- Top of a test-tube rack for a fraction collector. It keeps 120 tubes upright while drops fall into them from above.
- Tubes: 12 x 75 or 13 x 150 mm, in 12 rows and 10 columns, 17.5 mm apart both ways, centred on the rack. The 12 rows are spaced along its 226 mm side.
- It closes a tub, 226 by 246 mm outside with 4.5 mm corners. The opening is 221.6 by 241.6 mm with 2.3 mm corners. Datum: the tub's rim.
- Funnels inside the tub centre the tubes' round bottoms, whose centres lie 49 to 50 mm below the rim. Tube mouths stand 19 mm (short) or 94 mm (long) above it.
- With the tube's foot centred, its mouth may stray 2 mm at most.
- It is lifted off by hand, washed often, and splashed with methanol and acetonitrile.
- Number needed: 1,000 a year.

Lean at the mouth sets the hole size. The lid itself has 0.3 mm of play along each side, so 0.42 mm towards a corner. With 13.6 mm holes, a 13 mm tube could then move 0.72 mm at the lid. Its mouth is three times as far from the funnel, so it would stray 2.2 mm and miss the 2 mm limit by 0.2 mm. The holes are therefore 13.4 mm: a 13 mm tube can move 0.62 mm at the lid and strays 1.9 mm. A 12 mm tube can move 1.12 mm, but it is short and strays 1.6 mm. Between holes, 4.1 mm of material is left.

Polypropylene withstands the solvents and the washing. With 120 holes and a rim all round, the lid is moulded.

The rim is 1.5 mm thick and lies on the tub, flush with its outside. The perforated plate, 2.5 mm thick, is sunk so that its underside lies 3.5 mm below the tub's rim. The step round it centres the lid in the opening with 0.3 mm on each side, tapers by 3° to find its way in, and stiffens the plate. A spill stays in the dish or runs through the holes into the tub.

The part in build123d (millimetres):

```python
"""Rack lid."""

from build123d import *

RACK_L = 226
RACK_W = 246
RACK_WALL = 2.2
RACK_DRAFT = 1
RACK_R = 3
LID_RIM = 1.5
LID_T = 2.5
LID_SINK = 2.5
ROWS, COLUMNS, TUBE_PITCH, TUBE_HOLE = 12, 10, 17.5, 13.4  # for 12 and 13 mm test tubes


def plan(z):
    return Plane.XY.offset(z)


inner = RACK_WALL + 0.3
with BuildPart() as lid:
    with BuildSketch():
        RectangleRounded(RACK_L, RACK_W, RACK_R + 1.5)
    extrude(amount=LID_RIM, taper=RACK_DRAFT)
    with BuildSketch():
        RectangleRounded(RACK_L - 2 * inner, RACK_W - 2 * inner, RACK_R)
    extrude(amount=LID_RIM - LID_SINK - LID_T, taper=3)
    with BuildSketch(plan(LID_RIM)):
        RectangleRounded(RACK_L - 2 * (inner + RACK_WALL), RACK_W - 2 * (inner + RACK_WALL), 1.5)
    extrude(amount=-LID_SINK, taper=3, mode=Mode.SUBTRACT)
    with GridLocations(TUBE_PITCH, TUBE_PITCH, ROWS, COLUMNS):
        Cylinder(TUBE_HOLE / 2, 4 * LID_T + LID_SINK, mode=Mode.SUBTRACT)

result = lid.part
```
